Two steel decks of a mobile robot are held apart by posts, and a tall lamp column stands on the upper one.
- Clear distance between the decks: 32 mm.
- Both decks are 4 mm thick, with a 9 mm hole on each post's axis. The post must centre itself in both.
- It is held from outside each deck by a flanged M6 × 16 screw.
- Four posts stand at the corners of a 140 mm square. A push on the column brings 111 N m, which is about 400 N of pull or thrust a post.
- A round cover passes 14 mm from the post's axis.
- The fitter must be able to hold the post while tightening.
- Dry indoor air. 2,000 a year.

The post needs square shoulders, two threads and something to grip. Hexagon bar brings the grip with it: 16 mm across flats takes a spanner, and its corners reach 9.2 mm from the axis, inside the 14 mm allowed. Free-cutting steel suits a part that is all turning and tapping.

Each end is faced and turned to a spigot 8.8 mm in diameter and 3 mm long. It centres in the 9 mm hole and stays 1 mm below the deck's outer face, so the screw clamps the deck against the shoulder and not the spigot. A 0.4 mm chamfer leads it in.

The screw reaches 15 mm into the post, so the M6 thread is 17 mm deep. From both ends the tapping drills meet in the middle, which leaves no blind hole to trap plating fluid. At 400 N the M6 screw sees 400 / 20 = 20 MPa. Zinc plating is enough indoors.

CAD program (build123d, mm):

```python
"""Neck post."""

from build123d import *

UP = (0, 0, 1)
DOWN = (0, 0, -1)
STANDING, HANGING = (Align.CENTER, Align.CENTER, Align.MIN), (Align.CENTER, Align.CENTER, Align.MAX)
NECK_POST_L = 32
POST_FLATS, POST_HOLE, POST_PLAY, SPIGOT_L = 16, 9, 0.2, 3  # hexagon bar with a spigot at each end


def seat(at, way=UP, along=None):
    return Location(Plane(at, x_dir=along, z_dir=way))


POST_THREAD, SPIGOT_D, SPIGOT_LEAD_IN = 17, POST_HOLE - POST_PLAY, 0.4
length = NECK_POST_L

with BuildPart() as bar:
    with BuildSketch():
        RegularPolygon(POST_FLATS / 2, 6, major_radius=False)
    extrude(amount=length)
    with Locations((0, 0, -SPIGOT_L)):
        Cylinder(SPIGOT_D / 2, length + 2 * SPIGOT_L, align=STANDING)
    rims = bar.edges().filter_by(GeomType.CIRCLE).sort_by(Axis.Z)
    chamfer([rims[0], rims[-1]], SPIGOT_LEAD_IN)
    with Locations(seat((0, 0, length + SPIGOT_L)), seat((0, 0, -SPIGOT_L), DOWN)):
        Cylinder(3, POST_THREAD, align=HANGING, mode=Mode.SUBTRACT)
        Cylinder(2.5, min(POST_THREAD + 4, length / 2 + SPIGOT_L), align=HANGING, mode=Mode.SUBTRACT)

result = bar.part
```
